- Links the spring stack of a spindle's tool clamp to the clamping cone and carries cleaning air forward.
- Datum: shaft's front face, z rearward, clamp at its rear stop. Travel: 9 mm forward.
- Cone: internal thread M10×1, z 34 to 62; the part of it before z 44 is kept for a lock screw.
- Shaft: guide bore 14.2 mm, z 62 to 174, then a sloped mouth to z 177. Air must not leak rearward along it.
- Disc springs: 14.2 mm bores, z 177 to 321. They must stay centred.
- Tail nut: 14.2 mm bore from z 321 to 327, then M12×1 to z 344.
- Loads: 2.3 kN tension, 2.9 kN compression.
- Turns with the shaft at up to 26,000 rpm; air at 6 bar.
- Quantity: 300 a year.

Balance at 26,000 rpm sets the main diameter. At 14.17 mm the bar has 0.03 mm of play in the guide and the discs, so neither can wander off centre. Discs rub on it at every tool change; 31CrMoV9 is turned, nitrided and ground for that.

The bar is 298 mm long. An M10×1 stud at the front and an M12×1 stud at the rear end in turned reliefs. The rear shoulder seats the tail nut. The weakest section is the front relief, 8.6 mm outside and 4 mm inside: 2.9 kN on 45 mm² is 64 MPa.

The air bore is 4 mm, 75 diameters deep, so it is gun-drilled. An O-ring groove, 11.8 mm at its floor, squeezes a 1.5 mm ring by 20%. It lies at z 80 and moves to z 71, inside the guide bore all the way.

The part in CadQuery (millimetres):

```python
"""Drawbar. Here z counts from the bar's front end, which lies at z 44 in the brief."""

import cadquery as cq

DRAWBAR_D = 14.2
DRAWBAR_L = 298
AIR_BORE = 4
GUIDE_PLAY = 0.03


def groove(d, floor, z, width):
    return [(d, z), (floor, z), (floor, z + width), (d, z + width)]


def chamfered(d, z, size):
    """The two ends of a chamfer on an outer corner, from the end face to the diameter."""
    return [(d - 2 * size, z), (d, z + size)]


STUD_L, TAIL_STUD_L, DRAWBAR_SEAL, DRAWBAR_GROOVE = 21, 15, 36, 11.8

d, tail = DRAWBAR_D - GUIDE_PLAY, DRAWBAR_L - TAIL_STUD_L

# corners as (diameter, z), front to rear
corners = [
    (AIR_BORE, 0),
    *chamfered(10, 0, 0.8),
    *groove(10, 8.6, STUD_L - 2, 2)[:3],
    *chamfered(d, STUD_L, 0.5),
    *groove(d, DRAWBAR_GROOVE, DRAWBAR_SEAL, 2),
    (d, tail - 0.3),
    (d - 2 * 0.3, tail),
    *groove(12, 10.6, tail, 2)[1:],
    (12, DRAWBAR_L - 0.8),
    (12 - 2 * 0.8, DRAWBAR_L),
    (AIR_BORE, DRAWBAR_L),
]

result = (
    cq.Workplane("XZ")
    .polyline([(diameter / 2, z) for diameter, z in corners])
    .close()
    .revolve(360, (0, 0, 0), (0, 1, 0))
)
```
